Needed: the white rim of a toy robot's drive wheel, seen as a bright ring between a black tyre and a blue cap.

Datum: the tyre's middle plane; z outward along the axle, mm.

- Axle: 2 across with a knurl 2.1 over its crests; a 3 mm shoulder at z −4.15; a groove from z 2.05 for a clip 4 across and 0.4 thick; end at z 3.15.
- A bearing 6.5 across ends at z −4.35; the wheel well's wall is at z −4.75.
- Tyre: soft, 7.5 wide; bore 19, with a bead 16.7 across from z −2.57 to 1.57.
- Cap: flange 16.8 across and 1 thick, its underside at z 2.6; behind it a spigot 14.5 across and 2.2 long.
- Loads: 18 mN m of drive, and an outward pull of 90 N.
- Quantity: 600,000 a year, two per robot.

White ABS, moulded, gives the bright ring without paint and is tough enough to be pressed over a knurl.

The hub is 5.95 mm long with a 1.97 bore, so the knurl bites 0.13 mm on the diameter. About 1.4 mm of wall stands round it. It seats on the axle's shoulder and ends 0.25 mm short of the clip's groove, so tolerances can't keep the clip out. If the pull beats the knurl, the hub slides onto the clip and the wheel stays on.

A web 1.2 mm thick joins hub and rim near the inner side, which leaves the outer side open for clip and cap spigot.

The tyre's groove is 17.2 mm across, larger than the bead, so the tyre is stretched onto it. It is 4.2 mm wide, between flanges 0.9 mm high. The inner flange is 1 mm wide and the outer one 2. Two mould slides form the groove.

On the outside a recess 1 mm deep takes the cap's flange, with about 0.2 mm of play round it.

The model, in FreeCAD:

```python
"""Wheel rim. About the tyre's middle, z outward. Its hub is pressed on up to the axle's shoulder."""

import FreeCAD as App
import Part
from FreeCAD import Vector

THIN = 1.2
TYRE_X = 23.35
RIM_R, RIM_W, GROOVE_R, RIM_BORE_R, RIM_HUB_R = 9.5, 7.2, 8.6, 7.3, 6.5
FLANGE_IN, FLANGE_OUT = 1.0, 2.0
CAP_R = 8.4
CAP_SEAT = 1.0
WELL_X = 18.6
KNURL_BORE = 1.97
SEAT_X = (19.2, 25.4)
CLIP_ROOM = 0.25  # the wheel's hub ends so far short of the groove, and leaves all of it free for the clip
RIM_END = RIM_W / 2
GROOVE = (-RIM_END + FLANGE_IN, RIM_END - FLANGE_OUT)
HUB = (SEAT_X[0] - TYRE_X, SEAT_X[1] - CLIP_ROOM - TYRE_X)

web, hole, inner = -RIM_END + THIN, KNURL_BORE / 2, WELL_X + 0.45 - TYRE_X
profile = [(hole + 0.2, HUB[0]), (2.5, HUB[0]), (2.6, -RIM_END), (RIM_HUB_R - 1.1, -RIM_END), (RIM_HUB_R - 1, inner), (RIM_HUB_R, inner), (RIM_HUB_R + 0.05, -RIM_END),
           (RIM_R, -RIM_END), (RIM_R, GROOVE[0] - 0.05), (GROOVE_R, GROOVE[0]),
           (GROOVE_R, GROOVE[1]), (RIM_R, GROOVE[1] + 0.05), (RIM_R - 0.04, RIM_END), (CAP_R + 0.2, RIM_END), (CAP_R + 0.15, RIM_END - CAP_SEAT),
           (RIM_BORE_R, RIM_END - CAP_SEAT), (RIM_BORE_R - 0.08, web), (2.4, web), (2.3, HUB[1]), (hole, HUB[1]), (hole, HUB[0] + 0.4)]
points = [Vector(r, 0, z) for r, z in profile]
rim = Part.Face(Part.makePolygon(points + points[:1])).revolve(Vector(0, 0, 0), Vector(0, 0, 1), 360)

result = rim
Part.show(result)
```
